- A multirotor's side motors stand on the ends of members that cross its hull. Design that member.
- Datum: y = 0 at the craft's centreline.
- Two 30 mm wide hull rails cross it at y ±425, and it is welded to them.
- Motors stand at y ±865 on 66 mm square plates, both on the same face. Each pulls up to 225 N at right angles to the member.
- 30 mm square ties meet its sides at y ±865. Depending on its place, other 30 mm tubes meet it at y 0, ±192 and ±425, and 25 mm braces at ±805.
- Two motor controllers, 96 × 44 mm, sit on the motors' face at y ±280. Each has two M4 threads in its underside, at 30 mm either side of its middle.
- Three 4.5 mm leads run from each motor, turning toward this member 62 mm inboard of its axis, to its controller. They must be protected from the blades. Where they pass through a wall, they run in rubber grommets made for 16 mm holes.
- Dry halls. Ten a year.

With both motors pulling, the span between the rails carries a constant 225 N × 440 mm = 99 N m. A 30 × 30 × 2 tube of 6061-T6 takes this and gives the leads a protected way inside.

Leads enter and leave through 16 mm holes at y ±803 and ±372. The inner hole is the smallest section: 99 N m / 1,228 mm³ = 81 MPa. Its edge is 30 mm from the rail's weld, so it lies in wall of nearly full strength, about 240 MPa. The welds at the rails are the weakest places: 99 N m / 1,913 mm³ = 52 MPa, in wall that the heat has softened to a yield of about 110 MPa. That leaves a margin of 2.1.

The controllers are screwed from inside the tube. Each 4.5 mm screw hole at y ±250 and ±310 therefore has a 9 mm driver hole in the opposite wall.

The tube is sawn to 1,820 mm, which leaves 45 mm beyond each motor's axis and supports the plate along its whole length. All holes are drilled in a jig before welding.

The part in CadQuery (millimetres):

```python
"""Cross arm. It runs along x, which is the craft's y; the motors' face is toward +z."""

import cadquery as cq

SIDES = (-1, 1)
CLEAR = {3: 3.4, 4: 4.5, 5: 5.5, 6: 6.6, 8: 8.5}
TUBE, TUBE_R = 30, 2
WALL = 2
SIDE_Y = 865
OVERHANG = 45  # tube beyond a rotor's axis
LEAD_HOLE = 16
MOTOR_LEAD_X = 62
ESC_LEAD_Y = 372
ESC_Y = 280
ESC_SCREWS = 60
DRIVER_HOLE = 9

ESC_SCREW_Y = [s * ESC_Y + e * ESC_SCREWS / 2 for s in SIDES for e in SIDES]
LEAD_Y = [s * y for s in SIDES for y in (ESC_LEAD_Y, SIDE_Y - MOTOR_LEAD_X)]

length = 2 * (SIDE_Y + OVERHANG)
bore = TUBE - 2 * WALL

tube = (
    cq.Workplane("XY")
    .box(length, TUBE, TUBE)
    .edges("|X")
    .fillet(TUBE_R)
    .cut(cq.Workplane("XY").box(length, bore, bore))
)

result = (
    tube.faces(">Z")
    .workplane(origin=(0, 0, 0))
    .pushPoints([(y, 0) for y in ESC_SCREW_Y])
    .hole(CLEAR[4], 2 * WALL)
    .faces(">Z")
    .workplane(origin=(0, 0, 0))
    .pushPoints([(y, 0) for y in LEAD_Y])
    .hole(LEAD_HOLE, 2 * WALL)
    .faces("<Z")
    .workplane(origin=(0, 0, 0))
    .pushPoints([(y, 0) for y in ESC_SCREW_Y])
    .hole(DRIVER_HOLE, 2 * WALL)
)
```
